A robot's forearm hangs from the output of its elbow reducer. Design the disc that passes the load from that output into the forearm's round hub, a steel ring of 230 mm inside diameter.

Datum is the elbow axis, with x along the forearm. The output flange comes from above: 140 mm across, with eight M12 threads on a 108 mm circle, the first on x, and a 6 mm dowel hole on the same circle at 22.5 degrees. The screws go in from below. A 6 mm setting pin passes from the upper arm at (0, 105).

The forearm tilts the joint with up to 1,560 N m, and the drive turns it with up to 1,480 N m. The output must sit true to the axis, although the hub is a welded structure. Sixty a year, for a dry hall.

The disc has to be stiff between a 140 mm flange and a 230 mm ring, and true after welding. I laser-cut it from 20 mm S235, weld it into the ring, and only then machine the flange's seat and drill the holes.

The seat is a recess 140 mm wide and 3 mm deep, which centres the output. Below it 17 mm remain. At the ring the tilt makes a line load of 1,560,000 / (π x 115²) = 38 N/mm. Over the 45 mm to the flange's edge, where it gathers from a 230 mm circle onto one of 140 mm, that bends the 17 mm section to 6 x 38 x 45 x (230 / 140) / 17² = about 58 N/mm², a quarter of S235's yield strength.

Eight 13.5 mm holes pass the M12 screws. The tilt pulls each with 4 x 1,560 / (8 x 0.108) = 7.2 kN, well below an M12's preload. The dowel fixes the angle, and a 6 mm hole takes the setting pin. There is also a 60 mm centre bore, and four 6.6 mm vents on a 170 mm circle.

The part in CadQuery (millimetres):

```python
"""Hub disc."""

import math
import cadquery as cq

CLEAR = {3: 3.4, 4: 4.5, 5: 5.5, 6: 6.6, 8: 9, 10: 11, 12: 13.5, 16: 18}
LEAD_IN = 0.5
DOWEL = (6, 16)
ZERO_PIN = 6  # a setting pin through two reamed holes gives each turning axis its zero


def circle_of(count, d, start=0, x=0):
    """Points evenly spaced on a bolt circle."""
    return [(x + d / 2 * math.cos(a), d / 2 * math.sin(a)) for a in (math.radians(start + 360 * k / count) for k in range(count))]


CYCLO_OUT = 140
CYCLO_OUT_BOLTS = circle_of(8, 108)
HUB_DOWEL = circle_of(1, 108, 22.5)[0]
ELBOW_ZERO = (0, 105)
HUB_RECESS = 3
HUB_D, HUB_T, HUB_DISC_T, HUB_BORE = 240, 5, 20, 60
HUB_VENTS = circle_of(4, 170, 45)  # outside the output's seat, under the reducer's fixed flange, which is 189 across


def pocket(body, d, depth):
    """A round pocket with a lead-in, in the middle of the top face."""
    return (
        body.faces(">Z").workplane(origin=(0, 0, 0)).hole(d, depth)
        .faces(">Z").edges(cq.selectors.RadiusNthSelector(0)).chamfer(LEAD_IN)
    )


part = cq.Workplane("XY").circle(HUB_D / 2 - HUB_T).circle(HUB_BORE / 2).extrude(HUB_DISC_T)
part = pocket(part, CYCLO_OUT, HUB_RECESS)
for d, points in ((CLEAR[12], CYCLO_OUT_BOLTS), (CLEAR[6], HUB_VENTS), (DOWEL[0], [HUB_DOWEL]), (ZERO_PIN, [ELBOW_ZERO])):
    part = part.faces(">Z").workplane(origin=(0, 0, 0)).pushPoints(points).hole(d)

result = part
```
